A furnace's touch display and circuit board sit in a sloping sheet panel. One piece has to frame the display, carry the board and close the panel's opening.

- Datum: the panel's front face, at the controller's middle; x to the right, y up.
- The 1 mm panel has an opening of 185 × 69.9 mm centred at x = 15, extended to x = −108 at 58 mm height. There is room for 300 × 90 mm on its face.
- The display module is 181 × 66.6 × 5 mm, centred at x = 15. A board of 70 × 20 × 4 mm stands out at its back.
- A 1 mm clear cover lies flush over the whole front.
- The circuit board's front face is 16 mm behind the datum. It has 3.2 mm holes at x = ±84, y = ±23, and at x = −41 and 15, y = 23.
- Leaf springs at x = ±84 pull the board rearward against the panel.
- A USB stick enters at x = −100.5, y = 16. At other times a silicone cap, set in a cut-out of the clear cover, closes the port with a plug of 10.7 × 20.2 mm, 3 mm deep.
- Mains wiring is near; ethanol wipes; 1,000 a year.

Frame, display pocket and board supports in one piece call for a moulding. The mould stays small and needs no slides, because every feature opens to the front or the back. PC-ABS V0 is flame-retardant, as it should be near mains wiring. Its resistance to ethanol is to be tested.

The 226 × 71 mm flange covers the opening by about 5 mm at the ends and 0.5 mm above and below. A recess 1 mm deep takes the clear cover inside a 1.5 mm rim.

The display's pocket is 182 × 67.2 mm at its mouth and 5 mm deep. Its outside, 184.4 × 69.6 mm, fits the panel's opening and so locates the whole unit. A window in its floor lets the display's own board through.

Six bosses reach 16 mm back to the circuit board. They are cored for 2.9 mm tapping screws, which keeps their walls to about 2 mm. That is still as thick as the flange and thicker than the pocket's 1.5 mm floor, where about 60% is usual, so faint sink marks are likely. Four are hidden behind the display. The two at x = −84 would show through the clear cover, so its back is to be printed opaque there. A 10.5 × 20 mm port with a short collar takes the USB stick or the cap's plug.

The part in FreeCAD (millimetres):

```python
"""Controller housing."""

import math

import FreeCAD as App
import Part
from FreeCAD import Vector

CONTROL_W = 226
CONTROL_H = 71
CONTROL_T = 3
WALL = 2
RIM = 1.5
DRAFT = 1
MODULE_W = 181
MODULE_H = 66.6
MODULE_T = 5
MODULE_X = 15
DRIVER_W = 70
DRIVER_H = 20
POCKET_W, POCKET_H, POCKET_WALL, POCKET_FLOOR = MODULE_W + 1, MODULE_H + 0.6, 1.2, 1.5
USB_X = -100.5
USB_Y = 16
PORT_W, PORT_H, PORT_L = 10.5, 20, 4  # for a USB type A plug or stick
BOSS_X, BOSS_Y, BOSS_D, BOSS_L = 84, 23, 6.4, 16
MID_BOSSES = [(x, BOSS_Y) for x in (-41, 15)]  # beside the circuit board's screw terminals
BOSSES = [(x, y) for x in (-BOSS_X, BOSS_X) for y in (-BOSS_Y, BOSS_Y)] + MID_BOSSES


def rounded_wire(width, height, radius, center):
    """Rectangle with rounded corners, parallel to XY."""
    dx, dy = width / 2 - radius, height / 2 - radius
    corners = [(dx, dy), (-dx, dy), (-dx, -dy), (dx, -dy)]
    arcs = [
        Part.makeCircle(radius, center + Vector(x, y, 0), Vector(0, 0, 1), 90 * i, 90 * (i + 1))
        for i, (x, y) in enumerate(corners)
    ]
    edges = []
    for i, arc in enumerate(arcs):
        edges.append(Part.makeLine(arcs[i - 1].Vertexes[-1].Point, arc.Vertexes[0].Point))
        edges.append(arc)
    return Part.Wire(edges)


def rounded_block(width, height, radius, center, length, draft=0):
    """Rounded block from center along Z, narrowing by the draft angle."""
    base = rounded_wire(width, height, radius, center)
    if not draft:
        return Part.Face(base).extrude(Vector(0, 0, length))
    inset = abs(length) * math.tan(math.radians(draft))
    end = rounded_wire(
        width - 2 * inset, height - 2 * inset, radius - inset, center + Vector(0, 0, length)
    )
    return Part.makeLoft([base, end], True, True)


floor = WALL - MODULE_T - POCKET_FLOOR

housing = rounded_block(CONTROL_W, CONTROL_H, RIM, Vector(0, 0, 0), CONTROL_T, DRAFT)
pocket_box = rounded_block(
    POCKET_W + 2 * POCKET_WALL, POCKET_H + 2 * POCKET_WALL, RIM,
    Vector(MODULE_X, 0, 0), floor, DRAFT,
)
port_box = rounded_block(PORT_W + 3, PORT_H + 3, WALL, Vector(USB_X, USB_Y, 0), WALL - PORT_L)

bosses = []
cores = []
for x, y in BOSSES:  # cored down to the wall that each stands on
    base = Vector(x, y, -BOSS_L)
    bosses.append(Part.makeCone(BOSS_D / 2 - 0.3, BOSS_D / 2, BOSS_L, base))
    core_l = BOSS_L + (floor if x > MODULE_X - POCKET_W / 2 else 0)
    cores.append(Part.makeCone(1.25, 1.1, core_l, base))

housing = housing.multiFuse([pocket_box, port_box] + bosses).removeSplitter()
housing = housing.cut(cores)

recess = Part.makeBox(
    CONTROL_W - 2 * RIM, CONTROL_H - 2 * RIM, CONTROL_T - WALL,
    Vector(RIM - CONTROL_W / 2, RIM - CONTROL_H / 2, WALL),
)
housing = housing.cut(recess)

pocket = rounded_block(POCKET_W, POCKET_H, 0.5, Vector(MODULE_X, 0, WALL), -MODULE_T, DRAFT)
housing = housing.cut(pocket)

port = rounded_block(PORT_W, PORT_H, 1, Vector(USB_X, USB_Y, WALL), -PORT_L, DRAFT)
housing = housing.cut(port)

# for the display's serial board
driver = rounded_block(DRIVER_W + 3, DRIVER_H + 3, 2, Vector(MODULE_X, 0, floor), POCKET_FLOOR)
housing = housing.cut(driver)

result = housing.removeSplitter()
Part.show(result)
```
